A removable cover is needed for the driver board behind the roll motor of a phone gimbal, 60,000 a year. Taking the motor deck's face as z 0, the cover side as negative and x along the arm from the roll axis, it fills a recess from z -6 to -4.7 with a round end of 16.5 mm radius and a strip 19 mm wide, joined by hollow curves of 17.5 mm radius, up to a light diffuser at x -22.6, whose 7 mm wide tongue it must hold down from outside. Wires arch over the shaft's end to z -5.9, and the arm offers edges to hold on to: one at x 15.75, facing away from the cover at z 0, and two at x -20.2, y ±7.35, at z 1.5. It carries no load but handling, and a technician must be able to prise it off.

Three snap hooks, one for each edge, hold the cap without screws. Each is 4 mm wide and 1 mm thick, and catches by 0.5 mm. The shortest is free over 4.7 mm, so it strains by 1.5 x 1 x 0.5/4.7² = 3.4 % as it goes in. That is too much for a glass-filled grade, so I mould the cap in plain PA6. The barbs slope on their holding side, and let go when the cap is prised. No blade gets into the gap of 0.1 mm round the cap, so its round edge has a flat at y 15.5, which leaves a slot 1 mm wide at its middle and 10.7 mm long. The arm's seat under the rim takes 0.56 mm of that width, and the other 0.44 mm lets a blade of 0.3 mm in under the plate; a flat at y 15.7 would leave it only 0.24 mm.

The plate is 1.3 mm thick and, but for the flat, 0.1 mm smaller all round than the recess. A flat plate would end at z -4.7 inside and foul the wires, so the middle rises in a shallow dome, whose inside reaches z -6.1.

The straight edge runs to x -22.6 and lies over the diffuser's tongue. A small pocket under that edge takes the gate's stub, out of sight and clear of the seat. It runs from y 4 to 6, since the foot of the hook beside it starts at y 6.2; a pocket that ran on to y 7 would lie 0.8 mm under that foot, where the mould's steel would be caught.

The model, in FreeCAD:

```python
"""Roll cap."""

import FreeCAD as App
import Part
from FreeCAD import Vector
import math

SKIN = 1.3
DRAFT = 0.75
HOOK_W, HOOK_T, BARB, BARB_RISE = 4, 1, 0.55, 0.25  # snap hooks of the caps; the barbs slope, so that a cap can be prised off
HOOK_R = 15.7
GATE_POCKET = (2, 0.9)
PRISE_SLOT = 1  # between the recess and the flat on the cap's rim, for a blade
ROLL_R = 18
LIT_HALF = 11
LIT_BLEND = 16
LIT_T = 6
LIT_RIM = 1.5
WINDOW_X = (-57, -22.6)
DOME_R = 13
DOME_H = 1.4
CAP_HOOK_X, CAP_HOOK_Y, CAP_LEDGE = -20.2, 7.3, 1.5


def keyhole(r, half, blend, end, inset=0):
    """A disc with a strip that runs out along -x to end."""
    r, half, blend = r - inset, half - inset, blend + inset
    hub = Vector(-math.sqrt((r + blend) ** 2 - (half + blend) ** 2), half + blend, 0)
    touch, root = hub * (r / (r + blend)), Vector(hub.x, half, 0)
    middle = hub + ((touch + root) * 0.5 - hub).normalize() * blend
    flip = lambda v: Vector(v.x, -v.y, v.z)
    return Part.Face(Part.Wire([
        Part.Arc(touch, middle, root).toShape(),
        Part.LineSegment(root, Vector(end, half, 0)).toShape(),
        Part.LineSegment(Vector(end, half, 0), Vector(end, -half, 0)).toShape(),
        Part.LineSegment(Vector(end, -half, 0), flip(root)).toShape(),
        Part.Arc(flip(root), flip(middle), flip(touch)).toShape(),
        Part.Arc(flip(touch), Vector(r, 0, 0), touch).toShape(),
    ]))


def spun(wire):
    """A section in the XZ plane turned about z."""
    return Part.Face(wire).revolve(Vector(0, 0, 0), Vector(0, 0, 1), 360)


def dome(r, z):
    """A shallow cone below z with a rounded crown."""
    low, corner, bend = z - DOME_H, r * 0.55, r * 2.2
    slope = math.atan2(DOME_H, r - corner)
    run = bend * math.tan(slope / 2)
    start = Vector(corner - run, 0, low)
    middle = start + Vector(bend * math.sin(slope / 2), 0, bend * (1 - math.cos(slope / 2)))
    end = Vector(corner + run * math.cos(slope), 0, low + run * math.sin(slope))
    points = [end, Vector(r, 0, z), Vector(r, 0, z + 0.5), Vector(0, 0, z + 0.5), Vector(0, 0, low), start]
    lines = [Part.LineSegment(a, b).toShape() for a, b in zip(points, points[1:])]
    return spun(Part.Wire([Part.Arc(start, middle, end).toShape()] + lines))


def hook(back, root, catch):
    """A snap hook at +x that runs from a cap at z = root and bears at z = catch."""
    crest, tip = catch + BARB_RISE, catch + 1.7
    corners = [(back - HOOK_T - 0.1, root), (back, root), (back, catch), (back + BARB, crest), (back + BARB, crest + 0.3), (back - 0.2, tip), (back - HOOK_T + 0.1, tip)]
    section = Part.makePolygon([Vector(x, -HOOK_W, z) for x, z in corners + corners[:1]])
    half, lean = HOOK_W / 2, (tip - root) * math.tan(math.radians(DRAFT))
    corners = [(-half, root), (half, root), (half - lean, tip), (lean - half, tip)]
    sides = Part.makePolygon([Vector(0, y, z) for y, z in corners + corners[:1]])
    return Part.Face(section).extrude(Vector(0, 2 * HOOK_W, 0)).common(Part.Face(sides).extrude(Vector(30, 0, 0)))


def roll_cap_pocket():
    """Under the cap's straight edge, between the diffuser's tongue and a hook's foot; its gate lies in it."""
    (wide, deep), edge, end = GATE_POCKET, WINDOW_X[1], CAP_HOOK_Y - HOOK_T - 0.3
    return Part.makeBox(deep + 0.1, wide, 0.8, Vector(edge - 0.1, end - wide, SKIN - LIT_T - 0.7))


def roll_cap_notch():
    """A flat on the rim: it leaves a slot for a blade to prise the cap off."""
    return Part.makeBox(2 * ROLL_R, LIT_RIM + PRISE_SLOT, LIT_T + 1, Vector(-ROLL_R, ROLL_R - LIT_RIM - PRISE_SLOT, -LIT_T - 1))


face, under = -LIT_T, SKIN - LIT_T

plan = keyhole(ROLL_R, LIT_HALF, LIT_BLEND, WINDOW_X[1], LIT_RIM + 0.1)
cap = plan.translated(Vector(0, 0, face)).extrude(Vector(0, 0, SKIN))
step = [(0, face - 0.4), (DOME_R + 1.6, face - 0.4), (DOME_R + 2.4, face), (DOME_R + 2.4, face + 0.5), (0, face + 0.5), (0, face - 0.4)]
cap = cap.fuse(spun(Part.makePolygon([Vector(r, 0, z) for r, z in step])))
cap = cap.fuse(dome(DOME_R, face - 0.3)).removeSplitter()
for tool in (dome(DOME_R - 1, under + 0.01), roll_cap_pocket(), roll_cap_notch()):
    cap = cap.cut(tool)

hooks = [hook(HOOK_R, under - 0.2, 0)]
for angle in (90, 270):
    clip = hook(CAP_HOOK_Y, under - 0.2, CAP_LEDGE)
    hooks.append(clip.rotated(Vector(0, 0, 0), Vector(0, 0, 1), angle).translated(Vector(CAP_HOOK_X, 0, 0)))

result = cap.multiFuse(hooks).removeSplitter()
Part.show(result)
```
